The forearm of a demonstration hand needs a visible barrel that looks like a bellows. It fills the 35.5 mm between a rear hub, whose face is 35 mm across, and a front cap of 35.4 mm, which trap it endways. Inside runs a 28 mm round core with a key along its palm side, 3 mm wide and 0.6 mm high, which must stop the barrel from turning. Two 3.5 mm stays point at the axis from opposite sides, 5 mm ahead of the hub's face and at right angles to the key, and end 16.5 mm from the axis. A side rod passes 22 mm from the axis. It carries only handling loads and should be light; five are made a year.

Appearance and fit settle this part, since nothing but handling loads it. The groove bottoms are 35 mm across, level with the hub's face. Six ribs rise 2.5 mm to a diameter of 40 mm, which leaves 2 mm to the side rod. At 5.9 mm pitch and 5 mm wide at the foot, they leave narrow dark grooves, and their rounded crests give the bellows look.

The bore touches the core only at its ends, on lands 3 mm and 2 mm long at 28.3 mm diameter. Between them it opens to 31.8 mm, leaving a 1.6 mm wall under the grooves and saving over 4 g. A 3.3 mm slot through the lands takes the key.

The stays enter through 4.5 mm holes with 0.5 mm of room all round, so they need not line up exactly.

It is powder-printed in PA12. Turning would need an undercut bore and a separately cut keyway; in the print both come without extra work.

The model, in OpenSCAD:

```openscad
/*
Ribbed sleeve.

X runs along its axis toward the front cap, with the hub's face at X = -126. The key lies on the -Z side, the stays along Y.
*/

$fn = 96;

// a side, for printed pieces that slide or sit; their wall
PLAY = 0.25;
SNUG = 0.15;
WALL = 1.6;

STAY_X = -121;
STAY_D = 3.5;
CAP_X = -90.5;
CORE_D = 28;
SLEEVE_X = -126;
SLEEVE_D = 40;
SLEEVE_ROOT = 35;
RIBS = 6;
HUB_X = -142;

RIB_BASE = 5;
RIB_TOP = 4.2;
RIB_R = 1.8;

pitch = (CAP_X - SLEEVE_X) / RIBS;
bore = CORE_D / 2 + SNUG;

module core_key(gap = 0) {
    width = 3 + 2 * gap;
    low = -CORE_D / 2 - 0.6 - gap;
    translate([HUB_X - gap, -width / 2, low])
        cube([CAP_X - HUB_X + 2 * gap, width, 1 - CORE_D / 2 - low]);
}

// Profiles have X along the sleeve's axis and Y as the radius.
module rib() {
    flank = atan2((RIB_BASE - RIB_TOP) / 2, (SLEEVE_D - SLEEVE_ROOT) / 2);
    round_x = RIB_TOP / 2 - RIB_R / tan((90 + flank) / 2);
    root = 0.5;  // sunk into the wall
    hull() {
        translate([-RIB_BASE / 2, SLEEVE_ROOT / 2 - root])
            square([RIB_BASE, root]);
        for (x = [-round_x, round_x])
            translate([x, SLEEVE_D / 2 - RIB_R])
                circle(RIB_R, $fn = 32);
    }
}

module wall() {
    polygon([
        [SLEEVE_X, SLEEVE_ROOT / 2],
        [CAP_X, SLEEVE_ROOT / 2],
        [CAP_X, bore],
        [CAP_X - 3, bore],
        [CAP_X - 5, SLEEVE_ROOT / 2 - WALL],
        [SLEEVE_X + 4, SLEEVE_ROOT / 2 - WALL],
        [SLEEVE_X + 2, bore],
        [SLEEVE_X, bore]
    ]);
}

difference() {
    rotate([0, 90, 0])
        rotate_extrude()
            mirror([1, -1]) {
                wall();
                for (k = [0 : RIBS - 1])
                    translate([SLEEVE_X + (k + 0.5) * pitch, 0])
                        rib();
            }

    core_key(SNUG);

    translate([STAY_X, 0, 0])
        rotate([90, 0, 0])
            cylinder(d = STAY_D + 4 * PLAY, h = 2 * SLEEVE_D, center = true);
}
```
